Operators of an internal grinding machine check the work's run-out with a dial indicator on a magnetic foot. They need a firm place for it beside the chuck.

- It stands on the sheet steel cover over the table's ways, which is 3 mm thick. Heights count from the cover's top.
- The foot is of the usual size, about 50 x 60 mm, and must hold by its magnet.
- The work's axis runs 253 mm above the cover and can be moved sideways to right over the rest. Work of 400 mm diameter must still turn there, so nothing may stand higher than 53 mm.
- The wheel unit travels past the cover's rear edge; the rest may not overhang it.
- Coolant runs over the cover and must not get through to the ways.
- 30 a year.

A magnet holds poorly on 3 mm sheet, because so thin a plate carries little of its flux. So the rest is a solid block of mild steel, 64 x 72 mm and 42 mm high, milled all over.

Its top is 11 mm below the limit: 253 - 42 = 211 mm to the work's axis, which leaves room for 422 mm of diameter. Inside the 1.5 mm chamfer there is a flat of 61 x 69 mm, enough for a foot of 50 x 60. The upright corners are rounded to 3 mm.

I weld it to the cover and paint the two together. Screws would need holes through the cover, and coolant would find them. The block weighs 6.4 x 7.2 x 4.2 cm x 7.85 g = 1.5 kg, which the cover carries easily.

CAD program (build123d, mm):

```python
"""Gauge rest, placed as in the machine: z counts from the floor. The cover's underside is at 849 and its top, on which the rest stands, at 852."""

from math import acos, sin, tan
from build123d import *

WAY_COVER_Z = 849
GAUGE_REST_X, GAUGE_REST_Y, GAUGE_REST_TOP = (124, 188), (598, 670), 894


def point(axis, at, level):
    """The point at a level along an axis; at is (y, z) across X, (x, z) across Y and (x, y) across Z."""
    u, v = at[:2]
    return Vector({"X": (level, u, v), "Y": (u, level, v), "Z": (u, v, level)}[axis])


def rect(u, v, r=0):
    return [(u[0], v[0], r), (u[1], v[0], r), (u[1], v[1], r), (u[0], v[1], r)]


def rounded_path(corners, radii, closed=True):
    """Lines and tangent arcs through the corners."""
    ends, edges = [], []
    for k, (here, r) in enumerate(zip(corners, radii)):
        if not r:
            ends.append((here, None, here))
            continue
        back, on = (corners[k - 1] - here).normalized(), (corners[(k + 1) % len(corners)] - here).normalized()
        half = acos(back.dot(on)) / 2
        ends.append((here + back * (r / tan(half)), here + (back + on).normalized() * (r / sin(half) - r), here + on * (r / tan(half))))
    for k, (first, crown, last) in enumerate(ends):
        if crown is not None:
            edges.append(Edge.make_three_point_arc(first, crown, last))
        following = ends[(k + 1) % len(ends)][0]
        if (closed or k + 1 < len(ends)) and (following - last).length > 1e-5:
            edges.append(Edge.make_line(last, following))
    return Wire(edges)


def sketch(axis, outline, level):
    """A face across an axis; each corner of the outline is (u, v) or (u, v, radius)."""
    return Face(rounded_path([point(axis, p, level) for p in outline], [p[2] if len(p) > 2 else 0 for p in outline]))


def prism(axis, outline, span, mode=Mode.ADD):
    extrude(sketch(axis, outline, min(span)), amount=abs(span[1] - span[0]), dir=point(axis, (0, 0), 1), mode=mode)


with BuildPart() as rest:  # takes the magnetic foot of a test indicator
    prism("Z", rect(GAUGE_REST_X, GAUGE_REST_Y, 3), (WAY_COVER_Z + 3, GAUGE_REST_TOP))
    chamfer(rest.edges().group_by(Axis.Z)[-1], 1.5)

result = rest.part
```
